This shaft carries the motor's rotor in a robot elbow and drives the reducer at up to 3200 rpm.

Positions are from the reducer's input face. That face has a 46 mm bore and six M5 threads on a 62 mm circle, 12 mm deep. The rotor ring has a 72 mm bore and lies from 4 to 29 mm. A tail bearing, 50 x 65 x 7, starts at 38 mm. From 45 to 68 mm comes the brake's hub, with a 50.06 mm bore that from 48.5 mm on is a D, its flat 24.03 mm from the axis. An encoder ring of 50.04 mm bore follows up to 75 mm, held by a set screw. A stationary reader begins at 76 mm.

Inside runs a slow tube of 38 mm diameter. Its bearing, 44 mm outside and 5 mm wide, sits in the shaft from 60 mm and needs end play. Peak torque is 6.4 N m, the brake's 5 N m. 300 a year.

Everything has to run true at 3200 rpm, so one turned piece carries all seats, with the bearing seats ground. A spigot 3 mm long centres it in the reducer.

A 76 mm collar, 4 mm thick, stops the rotor, which is bonded on a 71.94 mm hub. Six long M5 screws pass through that hub. Their heads lie on its end face, beside a 53 mm shoulder that locates the tail bearing. M5 x 40 screws enter their threads by 10 mm.

The tail measures 50.01 mm for a light press in the bearing. Beside the 53 mm shoulder it has a relief, 2 mm wide and 0.2 mm deep, where the grinding wheel runs out. In a plain corner the wheel would leave a radius, and one larger than the bearing's own 0.3 mm could hold the bearing off its shoulder. The bearing keeps 5 mm of ground seat. A flat 1 mm deep runs from 48 mm to the end at 74 mm and serves both brake and encoder screw. The brake loads it with about 16 MPa.

The bore is 42 mm, 2 mm clear of the tube, and opens to 44.03 mm for the inner bearing, with 0.5 mm of end play. Under the flat only 2 mm of wall remains, which is why I use 42CrMo4 rather than aluminium.

The model, in CadQuery:

```python
"""Rotor shaft medium. z = 0 is the mouth of the joint's housing; the reducer's input face, from which the brief measures, lies at z = 75."""

import cadquery as cq

CLEAR = {3: 3.4, 4: 4.5, 5: 5.5, 6: 6.6, 8: 9, 12: 13.5, 16: 17.5}
LEAD = 0.5  # lead-in chamfer
FIT = 0.04
BOND = 0.06  # play of a bonded seat
RELIEF = (2, 0.2)  # width, depth: the grinding wheel runs out here, beside the tail bearing's shoulder

# Motor, brake, encoders and board of a joint
rotor_bore = 72
shaft_screw = 5
shaft_pcd = 62
shoulder_d = 53
bearing = (50, 65, 7)  # at the rotor's tail
tube_bearing = (35, 44, 5)  # between the rotor shaft and the wire tube
shaft_bore = 42
flat = 1
brake_t = 18

SKIRT = 7  # the output flange runs this far inside the housing's mouth
PILOT = 3  # depth of the pilots on the reducer
ROTOR_COLLAR, END_WALL, FLOAT = 4, 10, 0.5  # float: end play of a bearing that only steadies
STANDOFF = 10

# One size of joint. z runs from the housing's mouth to the cap, x toward the neck.
flange_t = 14
body_len = 40
screw = (6, 25)
bore = 46
stack = 25

seat_z = SKIRT + 1 + screw[0] + flange_t
back_z = seat_z + body_len
input_z = back_z + 7
stack_z = input_z + ROTOR_COLLAR
hub_z = stack_z + stack + 1
bearing_z = hub_z + 8
brake_z = bearing_z + END_WALL
standoff_z = brake_z + brake_t
reader_z = standoff_z + STANDOFF
tube_bearing_z = standoff_z - 6

# radii and heights of the shaft's profile
inner, pilot, collar, hub = shaft_bore / 2, (bore - FIT) / 2, rotor_bore / 2 + 2, (rotor_bore - BOND) / 2
shoulder, tail, end = shoulder_d / 2, bearing[0] / 2 + 0.005, reader_z - 2
seat, floor, (width, depth) = tube_bearing[1] / 2 + 0.015, tube_bearing_z - FLOAT, RELIEF

shaft = (
    cq.Workplane("XZ")
    .polyline([
        (inner, input_z - PILOT),
        (pilot - LEAD, input_z - PILOT), (pilot, input_z - PILOT + LEAD),
        (pilot, input_z),
        (collar - LEAD, input_z), (collar, input_z + LEAD),
        (collar, stack_z),
        (hub, stack_z),
        (hub, hub_z - LEAD), (hub - LEAD, hub_z),
        (shoulder, hub_z),
        (shoulder, bearing_z),
        (tail - depth, bearing_z),
        (tail - depth, bearing_z + width),
        (tail, bearing_z + width),
        (tail, end - LEAD), (tail - LEAD, end),
        (seat + 0.3, end), (seat, end - 0.3),
        (seat, floor),
        (inner, floor),
    ])
    .close()
    .revolve(360, (0, 0), (0, 1))
)

screw_holes = (
    cq.Workplane("XY", origin=(0, 0, input_z))
    .polarArray(shaft_pcd / 2, 0, 360, 6)
    .circle(CLEAR[shaft_screw] / 2)
    .extrude(hub_z - input_z)
)

brake_flat = (
    cq.Workplane("XY", origin=(bearing[0] / 2 - flat, 0, brake_z))
    .box(2 * flat, bearing[0], reader_z - brake_z, centered=(False, True, False))
)

result = shaft.cut(screw_holes).cut(brake_flat)
```
